At the front of a combat robot a low opening remains under the centre cover. A small filler has to close it. Quantity: one a year.

Datum: the top face of the frame's front rail, on the centreline; depths are from the frame's front face.
- The cover's underside is 17 mm above the rail. Its front edge is 2 mm back.
- The flanges that carry the cover leave 130 mm between them. They are 3 mm thick, and below them the opening is 174 mm wide, from web to web.
- A welded bar stands behind, from web to web, with its face 11 mm back. It is 11 mm high.
- The rail is 3 mm thick and has two 3.4 mm holes, 58 mm either side of the middle and 6.5 mm back. They can be reached only from below.
- The hammer lands on the cover just behind. The filler must not carry any of that load.
- Landings of 10 g, and loose debris.

The filler must stay out of the hammer's load path, so it is 16 mm high in a 17 mm opening. The 1 mm gap keeps the cover from pressing on it.

It has this height over 128 mm, which leaves 1 mm at each end between the flanges, and is 8 mm thick. Around the screw line that places it 2.5 to 10.5 mm back: behind the cover's edge and 0.5 mm clear of the bar.

Below the flanges a plain 128 mm bar is too short. It leaves a hole 23 mm wide and 14 mm high at each end, and debris can get into the hull through the 3 mm slot between bar and flange. So the filler is 172 mm long in all, with the outer 22 mm at each end cut down to 13 mm high. That leaves 1 mm to the webs and 1 mm under the flanges.

Screws can come only from below, so two M3 threads are tapped 9 mm deep into the underside. A 10 mm screw through the 3 mm rail engages 7 mm, plenty in aluminium for a piece of 56 g that pulls with about 5.5 N at 10 g. Sawn from 6061 flat, with the steps at its ends, drilled and tapped, it needs no other work.

The model, in CadQuery:

```python
"""Front trim. x runs across the robot and z up; the origin is on the rail's top face, on the screw line, 6.5 mm back from the frame's front face."""

from math import radians, tan
import cadquery as cq

PITCH = {3: 0.5, 4: 0.7, 5: 0.8, 6: 1, 8: 1.25, 12: 1.75, 16: 2}
SPINE_Y, EDGING_W, EDGING_H = 90, 25, 17
LEG_T = 3  # of the flanges and their webs
SPINE_IN = SPINE_Y - EDGING_W
TRIM_W = 8
TRIM_H = EDGING_H - 1
TRIM_SCREW_Y = 58
TRIM_THREAD = 9
UP = (True, True, False)
SIDES = (1, -1)  # left, right


def tapped_hole(d, depth):
    """The thread and its drilled core, going up from the origin."""
    core_r = round(d - PITCH[d], 1) / 2
    core_depth = depth + 2 * PITCH[d]
    return (
        cq.Workplane("XZ")
        .polyline([
            (0, 0),
            (d / 2, 0),
            (d / 2, depth),
            (core_r, depth),
            (core_r, core_depth),
            (0, core_depth + core_r / tan(radians(59))),
        ])
        .close()
        .revolve(360, (0, 0), (0, 1))
    )


trim = (
    cq.Workplane("XY")
    .box(2 * SPINE_IN - 2, TRIM_W, TRIM_H, centered=UP)
    .box(2 * (SPINE_Y - LEG_T) - 2, TRIM_W, TRIM_H - LEG_T, centered=UP)  # its ends reach under the flanges
) if False else (
    cq.Workplane("XY")
    .box(2 * SPINE_IN - 2, TRIM_W, TRIM_H, centered=UP)
    .union(
        cq.Workplane("XY")
        .box(2 * (SPINE_Y - LEG_T) - 2, TRIM_W, TRIM_H - LEG_T, centered=UP)  # its ends reach under the flanges
    )
)
for s in SIDES:
    trim = trim.cut(tapped_hole(3, TRIM_THREAD).translate((s * TRIM_SCREW_Y, 0, 0)))

result = trim
```
